This upright wall parts the wafer space of a bench transfer machine from its drives. x counts from its middle, z from its foot, y back from its front face (mm).

- Base: M4 clearance holes x ±40, ±110; 4 mm dowel hole x −75, slot +75; all y 4.
- Ribs behind, x ±147.3: M4 threads z 40, 180, 320, 546.5; 4 mm dowels z 110, 480, standing out 4.
- Shaft support behind: M4 threads x ±34, ±90, z 550; pushes forward with 75 N.
- Deck in front, z 352: M4 threads x ±95, ±130; dowels ±78, standing out 4.
- Side strips in front, z 377.5: M4 threads x ±117, ±135.
- A lift neck 25 wide passes through, x 0, z 2 to 367, and is in place first.
- Two M4 screws, 8 long, go in from the front beside the neck: x ±27, z 363.
- Cable bushes 22 across: x ±125, z 95, 270.
- Cable mounts, M4: x −100, z 125, 265; x ±125, z 330. Earth screw, M3: x −123, z 388.5.
- Outside width 305; the next wall starts at z 560.
- 60 a year.

The wall has to locate seven neighbours, so I mill it from 6061 plate, where all the seats come from two faces and the foot. It is anodised black.

I make it 8 mm thick. M4 threads in the foot then keep 2 mm of metal on each side, a 5 mm dowel seat keeps 3 mm behind it, and sunk screw heads keep 3.5 mm under them.

The neck's slot is 28 mm wide and open at the foot, because the wall must come down over a neck that is already there. That leaves 1.5 mm a side, and 4 mm above the neck at the top of its travel.

Dowels pressed into the foot enter the base. For the deck, the left dowel has a round hole and the right one a slot that points at it. On each rib the upper dowel has the hole and the lower one the slot. Each pair then locates without fighting over its spacing. The ribs stiffen the plate against the shaft support's push.

CAD program (build123d, mm):

```python
"""Lower bulkhead."""

from build123d import *

UP = (0, 0, 1)
DOWN = (0, 0, -1)
FRONT = (0, -1, 0)
REAR = (0, 1, 0)
LEFT = (-1, 0, 0)
SIDES = (-1, 1)
BELOW = (Align.CENTER, Align.CENTER, Align.MAX)
PITCH = {2: 0.4, 3: 0.5, 4: 0.7, 5: 0.8, 6: 1, 8: 1.25}
CLEAR = {2: 2.4, 3: 3.4, 4: 4.5, 5: 5.5, 6: 6.6, 8: 9}
COUNTERBORE = {3: 6.5, 4: 8, 5: 10, 6: 11}
SUNK = {m: m + 0.5 for m in COUNTERBORE}
LEAD_IN = 0.5
WELL_R = 5.5
DOWEL_D, DOWEL_L, DOWEL_OUT = 4, 10, 4  # ISO 2338, and how far it stands out of the piece that it is pressed in
DOWEL_FLOAT, DOWEL_SEAT = 2, DOWEL_OUT + 1  # of a pair of dowels, one enters a hole and the other a slot that is so much longer than wide; the depth of both
HALF = 152.5
SKIN = 1.2
INNER = HALF - SKIN
FOOT_H = 10
BASE_T = 10
BASE_TOP = FOOT_H + BASE_T
WALL = 8
SEAM = 580
RIB_T = 8
RIB_X = INNER - RIB_T / 2
LOWER_SCREW_Z = (60, 200, 340, 566.5)
FRAME_SCREWS = [(s * x, WALL / 2) for s in SIDES for x in (40, 110)]
BASE_DOWELS, RIB_DOWEL_Z = [(s * 75, WALL / 2) for s in SIDES], (130, 500, 680)
NECK_SLOT_W, NECK_SLOT_TOP, NECK_SCREWS = 28, 391, [(s * 27, 383) for s in SIDES]
WAY_X = 125
WAY_Z = (115, 290)
GROMMET_D = 22
BOND_SCREW = (-123, 408.5)
DECK_TOP = 405
DECK_T = 15
DECK_Z = DECK_TOP - DECK_T
SUB_TOP = 377
SUB_T = 10
SUB_Z = SUB_TOP - SUB_T
SUB_SCREW_X, SUB_DOWEL_X, DECK_SCREW_X = (95, 130), 78, (117, 135)
SHAFT_HEAD_Z = 570
SHAFT_HEAD_SCREW_X = (-90, -34, 34, 90)
PILLAR_L = 45
COLUMN_PILLARS = {name: ((s * WAY_X, WALL + PILLAR_L, 350), REAR, UP) for s, name in zip(SIDES, ("tubes rise", "column rise"))}
BOND_SADDLES = {name: ((-100, WALL, z), REAR, UP) for name, z in (("bond low", 145), ("bond high", 285))}


def on(way, points):
    """Places on a face that looks along way."""
    return [Plane(origin=point, z_dir=way).location for point in points]


def feet(*tables):
    """Where the tie points of these tables stand."""
    return [foot for table in tables for foot, _, _ in table.values()]


def span(u0, u1, v0, v1, radius=0, mode=Mode.ADD):
    """A rectangle between its edges, in the open sketch."""
    with Locations(((u0 + u1) / 2, (v0 + v1) / 2)):
        if radius:
            RectangleRounded(abs(u1 - u0), abs(v1 - v0), radius, mode=mode)
        else:
            Rectangle(abs(u1 - u0), abs(v1 - v0), mode=mode)


def bored(places, d, depth):
    with Locations(*places):
        Cylinder(d / 2, depth, align=BELOW, mode=Mode.SUBTRACT)


def tapped(places, m, depth):
    """A blind thread, drilled two pitches deeper."""
    bored(places, m, depth)
    bored(places, m - PITCH[m], depth + 2 * PITCH[m])


def seat(places, d, depth):
    """A reamed or bored hole with a lead-in."""
    bored(places, d, depth)
    with Locations(*places):
        Cone(d / 2, d / 2 + LEAD_IN, LEAD_IN, align=BELOW, mode=Mode.SUBTRACT)


def dowelled(places, pressed=False):
    seat(places, DOWEL_D, DOWEL_L - DOWEL_OUT + 1 if pressed else DOWEL_SEAT)


def dowel_slots(way, points, toward):
    """Slots with a lead-in, in a face that looks along way. Each points toward the pair's other dowel, and holds its own only across that line."""
    for point in points:
        face = Plane(origin=point, x_dir=toward, z_dir=way)
        with BuildSketch(face) as slot:
            SlotCenterToCenter(DOWEL_FLOAT, DOWEL_D)
        extrude(slot.sketch, amount=-DOWEL_SEAT, mode=Mode.SUBTRACT)
        with BuildSketch(face) as mouth:
            SlotCenterToCenter(DOWEL_FLOAT, DOWEL_D + 2 * LEAD_IN)
        extrude(mouth.sketch, amount=-LEAD_IN, taper=45, mode=Mode.SUBTRACT)


def counterbored(places, m, depth):
    bored(places, CLEAR[m], depth)
    bored(places, COUNTERBORE[m], SUNK[m])


with BuildPart() as plate:
    with BuildSketch(Plane.XZ):
        span(-HALF, HALF, 0, SEAM - BASE_TOP)
        RectangleRounded(NECK_SLOT_W, 2 * (NECK_SLOT_TOP - BASE_TOP), WELL_R, mode=Mode.SUBTRACT)
    extrude(amount=-WALL)
    counterbored(on(FRONT, [(s * RIB_X, 0, z - BASE_TOP) for s in SIDES for z in LOWER_SCREW_Z]), 4, WALL)
    counterbored(on(FRONT, [(x, 0, SHAFT_HEAD_Z - BASE_TOP) for x in SHAFT_HEAD_SCREW_X]), 4, WALL)
    for xs, z in ((SUB_SCREW_X, SUB_Z + SUB_T / 2), (DECK_SCREW_X, DECK_Z + DECK_T / 2)):
        bored(on(FRONT, [(s * x, 0, z - BASE_TOP) for s in SIDES for x in xs]), CLEAR[4], WALL)
    bored(on(FRONT, [(s * WAY_X, 0, z - BASE_TOP) for s in SIDES for z in WAY_Z]), GROMMET_D, WALL)
    bored(on(FRONT, [(BOND_SCREW[0], 0, BOND_SCREW[1] - BASE_TOP)]), CLEAR[3], WALL)
    bored(on(FRONT, [(x, 0, z - BASE_TOP) for x, _, z in feet(BOND_SADDLES, COLUMN_PILLARS)]), 4, WALL)
    bored(on(FRONT, [(x, 0, z - BASE_TOP) for x, z in NECK_SCREWS]), 4, WALL)
    tapped(on(DOWN, FRAME_SCREWS), 4, 12)
    dowelled(on(DOWN, BASE_DOWELS), pressed=True)
    left, right = ((s * SUB_DOWEL_X, 0, SUB_Z + SUB_T / 2 - BASE_TOP) for s in SIDES)
    dowelled(on(FRONT, [left]))
    dowel_slots(FRONT, [right], LEFT)
    low, high = ([(s * RIB_X, WALL, z - BASE_TOP) for s in SIDES] for z in RIB_DOWEL_Z if z < SEAM)
    dowelled(on(REAR, high))
    dowel_slots(REAR, low, UP)

result = plate.part
```
